Design the cover over a quadcopter's batteries and electronics. It comes off by hand at every battery change, and must stay on at 45 km/h, where the air lifts it with about 4 N. Sun and dust, no rain. 150 a year.

Heights count from its flat seat; x is to the side, y to the rear. Half of the seat's outline runs smoothly through (0, −154), (25, −145), (48, −122), (67, −85), (80, −35), (88, 45), (80, 93), (52, 121), (0, 132).

Three fixed barbs, 10 mm wide, point outward with flat undersides at 6.35 mm. Two stand near (±43, −127), reach 2 mm and are 2.3 mm high at the wall; one at the tail reaches 4 mm and is 4.7 mm high.

Under it: packs to 50.5 mm high, x ±47, y −52 to 88; a receiver to 47 mm at y 95 to 115. From 32 mm up, rotors sweep circles of 204 mm radius about (±237, ±237).

A large thin shell at 150 a year suits vacuum forming over one raised tool. ASA sheet stands sunlight. I take a formed wall of 1.35 mm, which springs over the barbs by hand. The shell has about 1.75 times the area of its outline, and the sheet thins as it stretches: 1.35 mm on average takes 1.35 × 1.75 = 2.4 mm, so I order 2.5 mm sheet.

The flanks lean in by 6° so that the shell leaves the tool, and this also moves them away from the rotors. An arched roof meets them in a crease rounded to 7 mm. The crown stands about 71 mm above the seat, and the roof falls toward the tail but still clears the receiver.

The barbs hold the shell through three routed slots whose sills lie 6 mm up, just under the barbs' flat faces. Each is about 12 mm wide at the inner face, for a 10 mm barb. The nose slots are 3 mm high. The tail's is 5.8 mm, because its deeper barb is also taller; that depth takes up the scatter in a formed shell's length. To open it, the tail is pulled back and lifted.

The model, in FreeCAD:

```python
"""Canopy. Its flat seat lies at z = 15, so heights here are 15 mm more than those counted from the seat."""

import math

import FreeCAD as App
import Part
from FreeCAD import Vector

EGG = [(0, -154), (25, -145), (48, -122), (67, -85), (80, -35), (88, 45), (80, 93), (52, 121), (0, 132)]  # half of the rim
RIM_Z = 15
CANOPY_T, CANOPY_DRAFT, CREASE_R = 1.35, 6, 7
SPINE = [(-165, 18), (-140, 39), (-110, 58), (-55, 78), (0, 85), (45, 86.5), (90, 77.5), (140, 48)]  # y, z along the roof
CROWN_HALF, CROWN_DROP = 95, 28  # the roof's arch from side to side
CATCH_AT = 0.14
CATCH_SILL = 21
CATCH_H = 3
TAIL_SLOT_H = 5.8
CATCH_SLOTS = (CATCH_H, CATCH_H, TAIL_SLOT_H)
CATCH_RUN, CATCH_ROUND, CATCH_OUT = 4, 12, 2.5  # a slot seen from above: straight length, diameter of its ends, and their distance from the rim


def clamped_spline(points, start, end):
    """A cubic spline through points, spaced by chord length, with start and end as its end derivatives."""
    last = len(points) - 1
    steps = [(points[i + 1] - points[i]).Length for i in range(last)]
    # the slopes at the points that keep the curvature continuous
    factors, rests = [0.0], [start]
    for i in range(1, last):
        a, b = steps[i - 1], steps[i]
        right = (points[i] - points[i - 1]) * (3 * b / a) + (points[i + 1] - points[i]) * (3 * a / b)
        pivot = 2 * (a + b) - b * factors[-1]
        rests.append((right - rests[-1] * b) * (1 / pivot))
        factors.append(a / pivot)
    slopes = [end]
    for i in range(last - 1, -1, -1):
        slopes = [rests[i] - slopes[0] * factors[i]] + slopes

    poles, knots = [points[0]], [0.0]
    for i, step in enumerate(steps):
        poles += [points[i] + slopes[i] * (step / 3), points[i + 1] - slopes[i + 1] * (step / 3)]
        knots.append(knots[-1] + step)
    poles.append(points[-1])
    curve = Part.BSplineCurve()
    curve.buildFromPolesMultsKnots(poles, [4] + [2] * (last - 1) + [4], knots, False, 3)
    return curve.toShape()


# The left half of the canopy's rim, from the nose to the tail.
RIM = clamped_spline([Vector(x, y, 0) for x, y in EGG], Vector(1, 0, 0), Vector(-1, 0, 0))


def along(edge, share):
    """The point and the direction at a share of the edge's length."""
    parameter = edge.getParameterByLength(share * edge.Length)
    return edge.valueAt(parameter), edge.tangentAt(parameter)


def rim_place(share):
    """On the rim, with x pointing out of it and z up; a negative share lies on the right."""
    side = math.copysign(1, share)
    at, way = along(RIM, abs(share))
    turn = math.degrees(math.atan2(-way.x, side * way.y))
    return App.Placement(Vector(side * at.x, at.y, 0), App.Rotation(Vector(0, 0, 1), turn))


def catch_places():
    return [rim_place(share) for share in (CATCH_AT, -CATCH_AT, 1)]


def rim_wire(z, inset=0.0):
    """The rim at height z, moved in by inset all round."""
    points = [rim_place(k / 24).multVec(Vector(-inset, 0, z)) for k in range(-24, 24)]
    curve = Part.BSplineCurve()
    curve.interpolate(Points=points, PeriodicFlag=True, Parameters=[float(k) for k in range(49)])
    return Part.Wire([curve.toShape()])


def canopy_body(inset, low):
    """Drafted flanks under an arched roof, which meet in a rounded crease; inset from the outside, and down to low."""
    lean, top = math.tan(math.radians(CANOPY_DRAFT)), 95
    curve = Part.BSplineCurve()
    curve.interpolate([Vector(0, y, z) for y, z in SPINE])
    spine = curve.toShape()
    arches = []
    for k in range(15):
        at, way = along(spine, k / 14)
        y, z = at.y + inset * way.z, at.z - inset * way.y
        left, right = Vector(-CROWN_HALF, y, z - CROWN_DROP), Vector(CROWN_HALF, y, z - CROWN_DROP)
        low_left, low_right = Vector(-CROWN_HALF, y, z - 120), Vector(CROWN_HALF, y, z - 120)
        arches.append(Part.Wire([
            Part.Arc(left, Vector(0, y, z), right).toShape(),
            Part.LineSegment(right, low_right).toShape(),
            Part.LineSegment(low_right, low_left).toShape(),
            Part.LineSegment(low_left, left).toShape(),
        ]))
    flanks = Part.makeLoft([rim_wire(z, inset + (z - RIM_Z) * lean) for z in (low, top)], True, True)
    roof = Part.makeLoft(arches, True, False, False, 8)
    body = flanks.common(roof)
    return body.makeFillet(CREASE_R - inset, [e for e in body.Edges if e.BoundBox.ZMin > RIM_Z + 2])


def catch_slot(height):
    """A slot with round ends, its length along y, standing on z = 0."""
    r, h = CATCH_ROUND / 2, CATCH_RUN / 2
    outline = Part.Wire([
        Part.LineSegment(Vector(r, -h, 0), Vector(r, h, 0)).toShape(),
        Part.Arc(Vector(r, h, 0), Vector(0, h + r, 0), Vector(-r, h, 0)).toShape(),
        Part.LineSegment(Vector(-r, h, 0), Vector(-r, -h, 0)).toShape(),
        Part.Arc(Vector(-r, -h, 0), Vector(0, -h - r, 0), Vector(r, -h, 0)).toShape(),
    ])
    return Part.Face(outline).extrude(Vector(0, 0, height))


outside, inside = canopy_body(0, RIM_Z), canopy_body(CANOPY_T, RIM_Z - 2)
canopy = outside.cut(inside)
for place, height in zip(catch_places(), CATCH_SLOTS):
    slot_place = place * App.Placement(Vector(CATCH_OUT, 0, CATCH_SILL), App.Rotation())
    canopy = canopy.cut(catch_slot(height).transformed(slot_place.toMatrix()))

result = canopy
Part.show(result)
```
